- The only control of a pool robot: a thumb presses it, and it works a small switch through a sealed rubber membrane.
- Heights count from the deck that the membrane lies flush with.
- Guide ring round it: a pocket 22.2 mm across up to a shoulder at 2.5 mm, then a bore that narrows from 20.0 to 19.6 mm at its top, 12.3 mm up.
- The membrane has a cup in its middle, 4.0 mm across at its floor, which lies at -2.2 mm. The deck supports the membrane outside a radius of 7.5 mm.
- Travel 1.2 mm; the switch needs 5 N. A hard push must not reach the switch.
- The top must stay above the guide ring when pressed.
- Floods with pool water.
- One per robot, 50,000 a year.

Travel and overload fix the lower end. A flange of 21.6 mm catches under the shoulder and keeps the button in. Its foot stands 1.2 mm above the deck at rest, so after that travel it lands on the supported part of the membrane, and the deck takes the thumb's force.

A central stem reaches down to -2.4 mm, 0.2 mm past the cup's free floor. The rubber therefore holds the button up without rattle. The stem is 3.7 mm at the tip and 4.2 at the root, so it draws from the mould.

The cap is 19.2 mm across, with 0.3 to 0.4 mm of clearance in the bore for grit. Its top is at 15 mm and still stands 1.5 mm proud when pressed. I mould it in PC with a skirt of about 1.8 mm and a 2.2 mm top, fed at the flange, where the gate is hidden.

The part in build123d (millimetres):

```python
"""Button. Its stem works the switch through the floor of the membrane's cup; then its skirt lands, and spares the switch. The deck, from which the brief counts heights, lies at z = 170 (TURRET_Z)."""

from build123d import *

BUTTON_R = 9.6
BUTTON_Z = 185
TURRET_Z = 170
BUTTON_TRAVEL = 1.2
STEM_Z = 167.6
BUTTON_FOOT = TURRET_Z + BUTTON_TRAVEL


def turned(profile):
    """A body of revolution about z from (radius, height) corners."""
    with BuildPart() as body:
        with BuildSketch(Plane.XZ):
            Polygon(*profile, align=None)
        revolve(axis=Axis.Z)
    return body.part


foot = BUTTON_FOOT
with BuildPart() as button:
    add(turned([(0, BUTTON_Z), (BUTTON_R - 1, BUTTON_Z), (BUTTON_R - 0.1, BUTTON_Z - 0.9), (BUTTON_R, foot + 1.3), (BUTTON_R + 1.2, foot + 1.3), (BUTTON_R + 1.2, foot),
                (BUTTON_R - 1.7, foot), (BUTTON_R - 1.9, BUTTON_Z - 2.2), (2.1, BUTTON_Z - 2.2), (1.85, STEM_Z), (0, STEM_Z)]))

result = button.part
```
